Our gripper picks up aluminium blanks, 225 × 160 × 30 mm and 2.9 kg, that are wet with coolant. Its two metal fingers close on the long sides and need a lining that grips without marking.

Each finger offers a flat face 200 mm long and 30 mm high, with corners rounded to 6 and 8 mm. Open, the two faces stand 170 mm apart, so a bare finger clears the blank by 5 mm. Keep at least 2.5 mm of that for docking error. When they close, the fingers reach 23 mm down the blank's 30 mm high sides. Each finger presses with 600 N. In the hardest stop the blank pulls with 90 N in any direction along the faces.

Linings wear, so a fitter must be able to replace one at the machine. Quantity is 80 a year plus spares.

Oil and coolant rule out natural rubber, so the lining is NBR. It is a plain strip, laser cut from sheet and glued on: no mould to pay for, and a worn one is peeled off and replaced.

The thickness comes from the clearance. At 2 mm it leaves 3 mm a side when the gripper is open, and is still soft enough to even out small chips.

It measures 188 × 26 mm with 4 mm corners. That keeps it 6 mm from the finger's ends and 2 mm from its long edges, so no rubber overhangs the finger, even if it is glued on a little askew. The lining ends 2 mm short of the fingertips, so 21 mm of its height touches the blank. Pressure is 600 / (188 × 21) = 0.15 MPa, too little to mark aluminium.

If wet friction is only 0.2, two pads hold 2 × 600 × 0.2 = 240 N against the 90 N pull. That friction should be tested with the customer's coolant.

The part in FreeCAD (millimetres):

```python
"""Finger pad."""

import FreeCAD as App
import Part
from FreeCAD import Vector

FINGER_PAD = (188, 26, 2)


def pad(long, wide, radius, z0, z1):
    """Extrudes a rectangle with round corners from z0 to z1."""
    block = Part.makeBox(long, wide, z1 - z0, Vector(-long / 2, -wide / 2, z0))
    if not radius:
        return block
    corners = [
        e for e in block.Edges
        if abs(e.Vertexes[0].X - e.Vertexes[-1].X) < 1e-6
        and abs(e.Vertexes[0].Y - e.Vertexes[-1].Y) < 1e-6
    ]
    return block.makeFillet(radius, corners)


def make_finger_pad():
    return flat(*FINGER_PAD, 4)


def flat(long, wide, t, radius=0):
    return pad(long, wide, radius, 0, t)


result = make_finger_pad()
Part.show(result)
```
